- Job: closes the upper end of the thigh tube on a wearable leg frame, for good, and leaves no edge to catch clothes.
- Tube: aluminium 6061-T6, 35 mm outside, 30 mm bore, cut square. Datum is its end face.
- A slot in the tube wall begins 9.5 mm below that face. A plate's tab stands in it, so keep clear.
- The rest of the tube is sealed by welding, so hot air inside has no other way out.
- Load: knocks only.
- Environment: indoors, dry, worn on the body.
- Quantity: 20 a year.

The cap carries nothing, so it should be light, centre itself and weld easily. I turn it from 6061-T6 bar, the tube's own alloy. A 2 mm flange of 35 mm lies flush with the tube, and its top edge is chamfered 1 mm for the sake of clothes. A 29.8 mm spigot drops into the 30 mm bore with 0.1 mm all round. It is 5 mm long, which leaves 4.5 mm to the slot. Boring the spigot out to 26 mm leaves a wall of 1.9 mm and takes out metal that does no work. A 3 mm hole through the middle vents the tube. Without it, the air heated by the last weld would blow out through the molten bead.

CAD program (CadQuery, mm):

```python
"""Tube cap."""

import cadquery as cq

TUBE_D, TUBE_WALL = 35, 2.5
SPIGOT_D = TUBE_D - 2 * TUBE_WALL - 0.2
TUBE_CAP_T, TUBE_CAP_SPIGOT, TUBE_CAP_BORE, VENT_D = 2, 5, 26, 3  # vents the tube for welding

cap = (
    cq.Workplane("XY")
    .circle(TUBE_D / 2)
    .extrude(TUBE_CAP_T)
    .faces(">Z")
    .edges()
    .chamfer(1)
    .faces("<Z")
    .workplane()
    .circle(SPIGOT_D / 2)
    .extrude(TUBE_CAP_SPIGOT)
    .faces("<Z")
    .edges()
    .chamfer(1)
    .faces("<Z")
    .workplane()
    .hole(TUBE_CAP_BORE, TUBE_CAP_SPIGOT)
    .faces("<Z")
    .workplane()
    .hole(VENT_D)
)

result = cap
```
